A robot's cast column has a small service opening low at the front, which needs a removable closure. 1,000 are needed a year.

Positions are from the column's vertical axis and the mounting face.
- The column is round, radius 56 mm.
- A flat is milled right across it, 47.5 mm in front of the axis, from 28 to 62 mm high. Ledges bound it above and below.
- The opening in the flat is 32 mm wide and 8 mm high, its middle at 35 mm.
- One M3 thread goes through the 6.5 mm wall at 45 mm height, on the centre line.
- The closure must restore the column's round shape, with nothing more than 0.5 mm proud.
- It carries no load. It is opened rarely, with a hex key, in a dry factory.
- It is seen beside the column, which is white.

The closure fills a segment between a flat and a 56 mm radius, so it is 8.5 mm thick in the middle and only 1.3 mm at its sides. I mill it solid from 6061. It weighs about 30 g, so hollowing it would add work and save almost nothing. At 1,000 a year a casting tool for so small a block isn't worth having.

It is 55 mm wide, which covers the 32 mm opening with 11.5 mm to spare on each side. The height is 33.2 mm, which leaves 0.4 mm at each ledge for paint and fitting. The ledges also stop the cover from turning, so the single screw is enough. That screw is an M3 countersunk one at mid-height, sunk into the thickest part, so that the edge of its head stands only 0.1 mm out of the curve.

The part in build123d (millimetres):

```python
"""Front cover."""

import math
from dataclasses import dataclass
from build123d import *

BASE_HALF = 70
COLUMN_R = 56
FRONT_FACE, FRONT_Z, FRONT_HALF, FRONT_PLAY = -47.5, (28, 62), 27.5, 0.4
PITCH = {3: 0.5, 4: 0.7, 5: 0.8, 6: 1, 16: 1}  # coarse, but for M16, which is fine
CLEARANCE = {3: 3.4, 4: 4.5, 5: 5.5, 6: 6.6, 8: 9}
SUNK_HEAD = {3: 6.72, 4: 8.96}
FRONT = (-1, 0, 0)
CUT = Mode.SUBTRACT


def outline(*corners):
    """A sketch through corners (x, y), or (x, y, radius) where they are rounded."""
    turns = []
    for before, corner, after in zip(corners[-1:] + corners[:-1], corners, corners[1:] + corners[:1]):
        at, r = Vector(*corner[:2]), corner[2] if len(corner) > 2 else 0
        a, b = (Vector(*before[:2]) - at).normalized(), (Vector(*after[:2]) - at).normalized()
        half = math.radians(a.get_angle(b)) / 2
        run = r / math.tan(half) if r else 0
        turns.append((at + a * run, at + (a + b).normalized() * (r / math.sin(half) - r) if r else None, at + b * run))
    edges = []
    for (start, middle, end), following in zip(turns, turns[1:] + turns[:1]):
        if middle is not None:
            edges.append(Edge.make_three_point_arc(start, middle, end))
        if (following[0] - end).length > 1e-6:
            edges.append(Edge.make_line(end, following[0]))
    return Face(Wire(edges))


def oblong(x0, x1, y0, y1, r=0):
    return outline((x0, y0, r), (x1, y0, r), (x1, y1, r), (x0, y1, r))


def disc(d, x=0, y=0):
    return Face(Wire.make_circle(d / 2, Plane((x, y, 0))))


def prism(sketch, start, end, mode=Mode.ADD, plane=Plane.XY):
    """Extrudes a sketch, or several, between two heights over a plane."""
    faces = sketch if isinstance(sketch, list) else [sketch]
    extrude([plane.offset(start) * face for face in faces], end - start, dir=plane.z_dir, mode=mode)


def facing(point, way):
    return Location(Plane(point, z_dir=way))


@dataclass(frozen=True)
class Holes:
    """Like holes at points on a face, which looks along out."""
    points: list
    out: tuple
    d: float
    depth: float
    tapped: bool = False
    reamed: bool = False
    blind: bool = False
    counterbore: tuple = None
    countersink: float = 0

    @property
    def drill(self):
        return self.d - PITCH[self.d] if self.tapped else self.d

    @property
    def drill_depth(self):
        return self.depth + 3 * PITCH[self.d] if self.tapped and self.blind else self.depth

    def profile(self):
        r, mouth = self.d / 2, 0.01
        if self.counterbore:
            wide, deep = self.counterbore
            corners = [(wide / 2, mouth), (wide / 2, -deep), (r, -deep)]
        elif self.countersink:
            corners = [(self.countersink / 2 + mouth, mouth), (r, r - self.countersink / 2)]
        else:
            corners = [(r, mouth)]
        corners.append((r, -self.depth))
        if self.tapped and self.blind:
            corners += [(self.drill / 2, -self.depth), (self.drill / 2, -self.drill_depth)]
        point = self.drill / 2 * math.tan(math.radians(20)) if self.blind else 0
        return [(0, mouth), *corners, (0, -self.drill_depth - point)]

    def seats(self, lift=0):
        """Where the screws stand."""
        sunk = self.counterbore[1] if self.counterbore else 0
        return [facing(Vector(p) + Vector(self.out) * (lift - sunk), self.out) for p in self.points]

    def threads(self):
        return [{"male": False, "d": self.d, "pitch": PITCH[self.d], "from": list(p), "to": list(Vector(p) - Vector(self.out) * self.depth)} for p in self.points]


def countersunk(points, out, size, depth):
    return Holes(points, out, CLEARANCE[size], depth, countersink=SUNK_HEAD[size])


def drill(*patterns):
    for holes in patterns:
        tool = Solid.revolve(Plane.XZ * outline(*holes.profile()), 360, Axis.Z)
        add([facing(p, holes.out) * tool for p in holes.points], mode=CUT)


FRONT_COVER_Z = (FRONT_Z[0] + FRONT_PLAY, FRONT_Z[1] - FRONT_PLAY)
FRONT_SCREW = countersunk([(-COLUMN_R, 0, sum(FRONT_Z) / 2)], FRONT, 3, COLUMN_R + FRONT_FACE)


def front_cover_outline():
    return (disc(2 * COLUMN_R) & oblong(-BASE_HALF, FRONT_FACE, -FRONT_HALF, FRONT_HALF)).face()


with BuildPart() as cover:
    prism(front_cover_outline(), *FRONT_COVER_Z)
    drill(FRONT_SCREW)

result = cover.part
```
